The rear wall of a torch carriage also carries the end of a cable chain. Measure from its middle fixing screw; left and right as seen from the front.

- Fixing: three M5 screws into the carriage deck, at 0 and ±70 mm.
- It closes a hood 180 mm wide, from 6 mm below the screws to 226 mm above.
- A shelf for the chain is welded to its rear, 137 mm up, from 4 to 100 mm left. Chain and leads load it with 50 N, 51 mm behind the wall.
- Two M16 cable glands, 74 mm right, 69 and 98 mm up; an M5 earth screw 40 mm right, 182 mm up.
- A 15 mm torch lead passes forward outside the hood, 106 mm left and 172 mm up. It must not wander outward. A rubber-lined clip on the shelf carries it, 10 mm behind the wall.
- End-of-travel switches sense steel 2 mm behind their faces, 78 mm below the screws. At each end of travel a switch's tip is 19 mm off centre, and must have tripped some 10 mm earlier.
- One per machine, 60 a year.

The chain's end tries to bend the wall above its screws: 50 N x 51 mm is 2.6 N m. At 4 mm thick the wall gives about 0.1 mm at the shelf. Sheet of 1.5 mm would give 19 times as much, so this wall is plate although the rest of a hood needn't be.

Since it is cut flat by laser, extra jobs cost only outline. A tab 60 mm wide reaches 90 mm below the screws and passes the switches. Its edge, 30 mm off centre, gets to the tip 11 mm before the end of travel.

On the left an ear stands out 38 mm, with a 6 mm finger hanging from its end. Together they form a 32 mm wide slot, open below, that keeps the torch lead beside the hood and lets it be lifted in. The clip on the shelf holds the lead up, and clear of the slot's edges.

S235 is magnetic, as the switches need, and welds to the shelf. The outline is brushed to a 0.3 mm break because leads and hands come near it.

CAD program (CadQuery, mm):

```python
"""Hood back. Carries the chain's end; the torch lead passes under its ear, and its tab trips the X switches. y is the height above the floor."""

import cadquery as cq

CLEAR = {3: 3.4, 4: 4.5, 5: 5.5, 6: 6.6, 8: 9, 10: 11}  # clearance holes by thread
EDGE_BREAK = 0.3  # brushed onto cut edges that a hand meets, where the piece is too large or limp for the tumbler
BLOCK_TOP = 45
FLAG_W, FLAG_LOW = 60, 888  # the tab that trips the end-of-travel switches: its width, and the height of its lower edge
BEAM_TOP = 928
PLATE_T = 10  # truck plates, beam flanges, deck and drive plates
CARRIAGE_EARTH = (40, 1160)
LASER_PLAY = 0.5  # of a laser-cut hole round a spigot
DECK_Z = BEAM_TOP + BLOCK_TOP
HOOD_W = 180
HOOD_LOW = 972
HOOD_TOP = 1204
BACK_SCREWS = (-70, 0, 70)
BACK_T, EAR = 4, (38, 37)
HOOD_GLANDS = dict(motor=(74, 1076), lifter=(74, 1047))
LARGE_GLAND = (16, 10, 23)

HOOD_SCREW_Z = DECK_Z + PLATE_T / 2

r, ear, tab = HOOD_W / 2, -HOOD_W / 2 - EAR[0], FLAG_W / 2
back = (
    cq.Workplane("XY")
    .polyline([(-r, HOOD_LOW), (-tab, HOOD_LOW), (-tab, FLAG_LOW), (tab, FLAG_LOW), (tab, HOOD_LOW), (r, HOOD_LOW), (r, HOOD_TOP), (ear, HOOD_TOP),
               (ear, HOOD_TOP - 2 * EAR[1]), (ear + 6, HOOD_TOP - 2 * EAR[1]), (ear + 6, HOOD_TOP - EAR[1]), (-r, HOOD_TOP - EAR[1])])
    .close()
    .extrude(BACK_T)
    .edges("|Z").fillet(2)
    # Along the outline, on both sides; holes stay square.
    .faces("<Z or >Z").edges().chamfer(EDGE_BREAK)
    .faces(">Z").workplane(origin=(0, 0, 0))
    .pushPoints([CARRIAGE_EARTH, *[(s, HOOD_SCREW_Z) for s in BACK_SCREWS]])
    .hole(CLEAR[5])
    .faces(">Z").workplane(origin=(0, 0, 0))
    .pushPoints(list(HOOD_GLANDS.values()))
    .hole(LARGE_GLAND[0] + LASER_PLAY)
)

result = back
```
